- Cross shaft that drives the telescopic arms on both sides of a robot's fork, and keeps them in step.
- Datum: the fork's centre plane.
- A self-aligning bearing 2204, bore 20 and 18 wide, sits from 272 to 290 on each side. Its outer ring floats, so the shaft must hold the inner ring from outside.
- Toothed pulleys, 23.9 pitch radius and 20 bore, have their belts at 258 each side. Their hubs point inward.
- A hollow-shaft reducer, bore 20 and 64 long, is centred 60 to the right and slides on from the end.
- All three are keyed to DIN 6885.
- Each belt pulls with 1,500 N when set for the peak, and takes up to 18 N m.
- 300 a year, indoors.

Bearings, pulleys and reducer all have a 20 bore, so the shaft can be one diameter from end to end. The reducer then slides on from either side. C45 bar is faced and grooved at both ends, ground to 20, keyseated and blackened. It is 586.6 long.

The belts run 23 from the bearings' middles, so they bend the shaft with 1,500 × 0.023 = 34.5 N m all the way between them. At a keyseat, 6 wide and 3.5 deep, that is about 54 MPa. The bow tilts the ends by some 20 minutes, which self-aligning bearings follow.

The reducer is off centre, so the left side twists more. At 18 N m a side the difference is 0.0017 rad, or 0.04 mm at the belts: the arms stay level.

Each keyseat is 25 long. Those for the pulleys are shifted 4.5 inward, under the hubs. Grooves at 290 take circlips outside the bearings.

The model, in CadQuery:

```python
"""Arm shaft."""

import cadquery as cq

BEARING = {2204: (20, 47, 18), 6005: (25, 47, 12), 6206: (30, 62, 16)}  # bore, outside, width
KEY = {20: (6, 6, 3.5), 25: (8, 7, 4), 30: (8, 7, 4), 40: (12, 8, 5)}  # DIN 6885 by shaft: width, height, depth in the shaft
CIRCLIP = {12: (11.5, 1), 20: (19, 1.2), 25: (23.9, 1.2)}  # DIN 471 by shaft: groove, thickness
LEAD = 0.5
SMALL_SERVO = dict(d=64, flange=60, motor=84, brake=32, encoder=30, m=5)
ARM_DRIVE = dict(SMALL_SERVO, l=86, pilot=40, shaft=30, circle=52, bolts=4, ratio=30, wheel=54)  # right-angled, with a hollow shaft that sits on the arm shaft; d is the side of its case
SHAFT_D = 20
ARM_BELT_Y = 258
ARM_MOTOR_Y = 92
ARM_BEARING_Y = 272


def keyseat(d, z, length):
    """A DIN 6885 seat on the +x side of a shaft along z."""
    width, _, depth = KEY[d]
    return cq.Workplane("YZ", origin=(d / 2 - depth, 0, z)).slot2D(length, width, 90).extrude(d)


def end_to_end(low, high):
    return [(r, -z) for r, z in low[::-1]] + high


SHAFT_GROOVE = (ARM_BEARING_Y + BEARING[2204][2], ARM_BEARING_Y + BEARING[2204][2] + CIRCLIP[SHAFT_D][1] + 0.1)
ARM_SHAFT_END = [(SHAFT_D / 2, SHAFT_GROOVE[0]), (CIRCLIP[SHAFT_D][0] / 2, SHAFT_GROOVE[0]), (CIRCLIP[SHAFT_D][0] / 2, SHAFT_GROOVE[1]),
                 (SHAFT_D / 2, SHAFT_GROOVE[1]), (SHAFT_D / 2, SHAFT_GROOVE[1] + 2 - LEAD), (SHAFT_D / 2 - LEAD, SHAFT_GROOVE[1] + 2), (0, SHAFT_GROOVE[1] + 2)]
ARM_SHAFT_PROFILE = end_to_end(ARM_SHAFT_END, ARM_SHAFT_END)
ARM_REDUCER_Y = ARM_MOTOR_Y - ARM_DRIVE["d"] / 2
KEY_SHIFT = 4.5  # from a pulley's middle toward its hub
ARM_KEYS = [(SHAFT_D, y, 25) for y in (ARM_BELT_Y - KEY_SHIFT, KEY_SHIFT - ARM_BELT_Y, ARM_REDUCER_Y)]

result = cq.Workplane("XZ").polyline(ARM_SHAFT_PROFILE).close().revolve(360, (0, 0, 0), (0, 1, 0))
for key in ARM_KEYS:
    result = result.cut(keyseat(*key))
```
